We need a trim layer for the control panel of an outdoor robot. It gives the key field one clean face and holds down the edge of the display window beneath it. Take the panel's front edge on the centreline as datum, with y rearward. The flat field runs from y = 3 to 141 mm and 58 mm to each side. The window measures 68 x 37 mm, centred at y = 57, and 63 x 32 mm of it must stay visible. A 4 mm lamp shines at y = 19. Keys rise through the layer: one round, 25 mm across, at y = 107, and four of 22 x 12.5 mm at 29.5 mm either side, y = 96 and 118. They must move freely. Expect sun, rain and fingertips. The panel can be recessed to suit your thickness. Make it for 20,000 panels a year.

The part is flat, so it can be cut from sheet in one stroke of a steel-rule die, openings included. I choose polycarbonate because it is tough enough not to crack at the corners of the openings. Plain sheet would yellow and turn brittle in the sun, and fingertips would scratch it, so it must be a UV-stabilised outdoor grade with a hard coat on its upper face. At 0.5 mm it needs only a shallow recess to lie flush, and it is bonded there.

The outline is 110 x 130 mm with 16 mm corners, which leaves a border of the panel all round. The display opening is 63 x 32 mm, so the film laps the window by 2.5 mm on every side and holds it down.

Each key opening is 0.3 mm larger than its key all round, so that the keys don't rub. At least 5 mm of film remains between neighbouring openings, enough to handle the sheet without tearing it.

The model, in build123d:

```python
"""Key film."""

import math
from build123d import *

SIDES = (1, -1)


def both(points):
    """Points on the left, each followed by its twin on the right."""
    return [(side * x, *rest) for x, *rest in points for side in SIDES]


def rect(x0, x1, y0, y1, radius=0):
    return [(x0, y0, radius), (x1, y0, radius), (x1, y1, radius), (x0, y1, radius)]


def centred(x, y, width, length, radius):
    return rect(x - width / 2, x + width / 2, y - length / 2, y + length / 2, radius)


def outline(corners, z=0, grow=0):
    """A closed line through corners (x, y, radius), listed anticlockwise, grown outward."""
    points, stops, edges = [Vector(c[0], c[1], z) for c in corners], [], []
    for k, (corner, p) in enumerate(zip(corners, points)):
        a, b = (p - points[k - 1]).normalized(), (points[(k + 1) % len(points)] - p).normalized()
        turn, out = math.atan2(a.cross(b).Z, a.dot(b)), Vector((a + b).Y, -(a + b).X).normalized()
        p += out * (grow / math.cos(turn / 2))
        radius = max(corner[2] + (grow if turn > 0 else -grow), 0.3) if corner[2:] and corner[2] else 0
        reach, crown = radius * math.tan(abs(turn) / 2), radius / math.cos(turn / 2) - radius
        stops.append((p - a * reach, p - out * math.copysign(crown, turn), p + b * reach))
    for stop, after in zip(stops, stops[1:] + stops[:1]):
        if stop[0] != stop[2]:
            edges.append(Edge.make_three_point_arc(*stop))
        edges.append(Edge.make_line(stop[2], after[0]))
    return Wire(edges)


FILM, FILM_T = rect(-55, 55, 7, 137, 16), 0.5
DISPLAY_Y = 57
DISPLAY_SIZE = (63, 32)
KEY_PLAY = 0.3
KEYS = [(0, 107, 25, 25, 12.3), *((x, y, 22, 12.5, 4) for x, y in both([(29.5, 96), (29.5, 118)]))]  # x, y, width, length, radius
PILOT_LAMP = (0, 19, 4)
DISPLAY = centred(0, DISPLAY_Y, *DISPLAY_SIZE, 1.5)

with BuildPart() as film:
    openings = [outline(DISPLAY), Wire.make_circle(PILOT_LAMP[2] / 2, Plane((*PILOT_LAMP[:2], 0))), *(outline(centred(*key), 0, KEY_PLAY) for key in KEYS)]
    extrude(Face(outline(FILM), openings), FILM_T, dir=(0, 0, 1))

result = film.part
```
